Two joints of a surgical robot arm each need a housing that joins a frameless motor to its reducer and to the arm's casting; 600 are needed a year. Taking the casting's face as zero, the casting offers a 92 mm bore behind it, eight M5 threads on a 105 mm circle and a 5 mm pin hole on the same circle, midway between two of the threads. The reducer stands in front, 120 mm across, with an 82 mm centring bore and the same hole pattern. Inside go a stator of 76 × 38 mm, which is bonded in, and the rotor's front bearing, 37 mm outside and 7 wide. Three M3 screws on an 84 mm circle hold end shield, brake and encoder at the rear. The reducer reacts with up to 330 N·m, the stator with 6.6 N·m.

Stator, bearing and reducer must share one axis, so I turn the housing from 6061-T6 bar, which also carries the motor's heat to the casting.

An 8 mm flange of 120 mm is clamped between reducer and casting by the eight through screws, so the 330 N·m pass through the joint's friction and never reach the barrel. The barrel is 91.92 mm outside and slides into the casting. Its 76.1 mm bore leaves 0.05 mm all round for the adhesive and a wall of 7.9 mm, enough for the M3 threads in its rear face. They are 6 mm deep.

The front bearing sits in a 36.99 mm seat, a light press, against a lip with a 34 mm opening. A 2 mm spigot of 81.96 mm centres the reducer. One reamed 5 mm hole on the screw circle takes the pin that clocks casting, housing and reducer.

The part in CadQuery (millimetres):

```python
"""Large motor housing."""

import cadquery as cq

PITCH = 0.5  # M3
CORE = 2.5
CLEAR = 5.5  # M5
FIT = 0.04
SEAT = 0.01
POINT = 0.3  # height of a 118 degree drill point, in diameters
ENCODER = 7
GUIDE_T = 3

outside = 120
case_circle = 105
screw = 5
flange = 8
pilot = 92
stator = 76
stator_length = 38
bearing_d, bearing_width = 37, 7
brake = 18
tie = 3
tie_screw = 40

rear = -(stator_length + 7)  # the motor housing's rear face
shield = rear - bearing_width
tail = shield - brake - ENCODER
front_seat = flange - 2 - bearing_width
tie_thread = tail - GUIDE_T + tie_screw - rear + 1  # the housing is tapped to 1 past the tips of the tie screws

# Radii of the turned outline
seat_r = (bearing_d - SEAT) / 2
lip_r = (bearing_d - 3) / 2
spigot_r = (pilot - 10 - FIT) / 2
outside_r = outside / 2
pilot_r = (pilot - 2 * FIT) / 2
stator_r = (stator + 0.1) / 2
shoulder_r = (stator - 6) / 2
c = 0.5  # chamfer of the outer edges
seat_c = 0.4  # chamfer in the corner of the bearing seat

housing = (
    cq.Workplane("XZ")
    .polyline([
        (lip_r, flange + 2),
        (spigot_r - c, flange + 2), (spigot_r, flange + 2 - c),
        (spigot_r, flange),
        (outside_r - c, flange), (outside_r, flange - c),
        (outside_r, c), (outside_r - c, 0),
        (pilot_r, 0),
        (pilot_r, rear + c), (pilot_r - c, rear),
        (stator_r + c, rear), (stator_r, rear + c),
        (stator_r, -3),
        (shoulder_r, -3),
        (shoulder_r, front_seat),
        (seat_r + seat_c, front_seat), (seat_r, front_seat + seat_c),
        (seat_r, flange - 2),
        (lip_r, flange - 2),
    ])
    .close()
    .revolve(360, (0, 0, 0), (0, 1, 0))
)

# A diamond pin clocks the motor housing to its casting and to the reducer's case; the pilots centre them.
housing = (
    housing
    .copyWorkplane(cq.Workplane("XY", origin=(0, 0, flange)))
    .polarArray(case_circle / 2, 22.5, 360, 8)
    .hole(CLEAR, flange + 1)
    .pushPoints([(case_circle / 2, 0)])
    .hole(screw, flange + 2)
)

# Tapped holes for the tie screws, from the rear face
tie_depth = tie_thread + 3 * PITCH
tie_hole = (
    cq.Workplane("XZ", origin=((pilot + stator) / 4, 0, rear))
    .polyline([
        (0, -1),
        (tie / 2, -1),
        (tie / 2, tie_thread),
        (CORE / 2, tie_thread),
        (CORE / 2, tie_depth),
        (0, tie_depth + POINT * CORE),
    ])
    .close()
    .revolve(360, (0, 0, 0), (0, 1, 0))
)
for k in range(3):
    housing = housing.cut(tie_hole.rotate((0, 0, 0), (0, 0, 1), 120 * k))

result = housing
```
